Two breakers, of which only one is closed at a time, feed the first phase of a 63 A, 400 V load through this conductor, made 20,000 times a year. Taking widths from the load clamp, heights from the base plate's lower edge and depths from its front face, the load clamp is at height 9.3 mm and opens upward, the breakers' clamps are at ±77 mm and height 38.5 mm and open downward, and all are 9 mm long and take tongues 8 × 2.5 mm with the rear face at depth 25.5 mm. Between them it must pass under the breakers (height 32 mm) and an earthed motor (34 mm), over another phase's copper (26.75 mm) and in front of other phases' tongues (depth 28 mm), withstand 6 kV impulses, and take a voltage lug on an M3 screw 14 mm left of the load clamp at depth 38.5 mm, whose 4 mm tab hooks over an edge 5.5 mm behind the screw.

Only 5.25 mm of height is free between the other phase and the breakers, so the 162 mm long web lies flat, 2.5 mm high and 9 mm deep. The tongues carry 63/20 = 3.2 A/mm², and the web 63/17.5 = 3.6 A/mm² beside the M3 hole.

Web and tongues are one blank of copper strip, formed in a progressive die. The outer tongues are bent up and the middle one down, so there is no joint to heat up. Each runs the full length of its clamp.

The web starts at depth 34 mm, 6 mm in front of the other phases' tongues. Over the crossing copper only 2.1 mm remains, and under the motor 2.65 mm. The bar is therefore deburred, tinned and coated with 0.4 mm of epoxy, except on its tongues and the lug's seat. The impulse test must confirm these places.

At the M3 thread the rear edge steps out by 1 mm, which puts it 5.5 mm from the screw for the lug's tab.

The model, in OpenSCAD:

```openscad
// Load bar L1. The tab of the sensing lug lies against the pad on its rear edge.

$fn = 96;

eps = 0.01;
M3 = 3;
PITCH = 18;
LOAD_Z = 9.3;
BAR_W = 8;  // tongues in all clamps
BAR_T = 2.5;
BAR_D = 25.5;  // rear face of the tongues
CAGE_L = 9;
SENSE_PAD = 11;
LOAD_RUNS = [[30.1, 34], [25.5, 45.5], [20.9, 57]];  // height and depth of each load bar, which has 0.4 of epoxy on it
LOAD_RUN_W = 9;
LOAD_SENSE = [-32, LOAD_RUNS[0][1] + LOAD_RUN_W / 2];  // across from the switch's middle, which lies PITCH to the right of this load clamp, and depth: the sensing screw on the first load bar
BREAKER_X = 77;
BREAKER_Z = 73;
POLE_CLAMP = 34.5;

height = LOAD_RUNS[0][0];
rear = LOAD_RUNS[0][1];
bend = 2;  // inside radius
corner = 1.5;
top = BREAKER_Z - POLE_CLAMP + CAGE_L / 2;
length = 2 * BREAKER_X + BAR_W;

x = LOAD_SENSE[0] + PITCH;
edge = LOAD_SENSE[1] - SENSE_PAD / 2;

function arc(c, r, from, to, steps = 24) =
    [for (k = [0:steps]) let (a = from + (to - from) * k / steps) c + r * [cos(a), sin(a)]];

// Fillet between the right side of a tongue and the rear edge of the run
module root() {
    difference() {
        translate([-1, -corner]) square(corner + 1);
        translate([corner, -corner]) circle(corner);
    }
}

// The run in X and Z, with its sensing pad
module run() {
    difference() {
        union() {
            hull() {
                translate([-length / 2, rear]) square([length, LOAD_RUN_W - corner]);
                for (side = [-1, 1])
                    translate([side * (length / 2 - corner), rear + LOAD_RUN_W - corner]) circle(corner);
            }
            for (side = [0, 1]) mirror([side, 0]) {
                translate([BAR_W / 2, rear]) root();
                translate([BREAKER_X - BAR_W / 2, rear]) mirror([1, 0]) root();
            }
            translate([x, 0])
                polygon([[3, edge], [4.5, rear], [4.5, rear + eps],
                         [-4.5, rear + eps], [-4.5, rear], [-3, edge]]);
        }
        translate([x, LOAD_SENSE[1]]) circle(d = M3);
    }
}

// A tongue bent from the run toward its clamp, reaching into the run
module tongue(end) {
    way = sign(end - height);
    reach = abs(end - height);
    centre = [BAR_T / 2 + bend, BAR_D + BAR_T + bend];
    points = concat(
        [[reach, BAR_D]],
        arc(centre, bend + BAR_T, 270, 180),
        [[-BAR_T / 2, rear + corner], [BAR_T / 2, rear + corner]],
        arc(centre, bend, 180, 270),
        [[reach, BAR_D + BAR_T]]
    );
    rotate([90, 0, 90])
        linear_extrude(BAR_W, center = true)
            polygon([for (p = points) [way * p[0], p[1]]]);
}

// Joins like poles of both breakers to one load clamp
translate([0, height, 0]) union() {
    rotate([90, 0, 0]) linear_extrude(BAR_T, center = true) run();
    for (spot = [[-BREAKER_X, top], [0, LOAD_Z - CAGE_L / 2], [BREAKER_X, top]])
        translate([spot[0], 0, 0]) tongue(spot[1]);
}
```
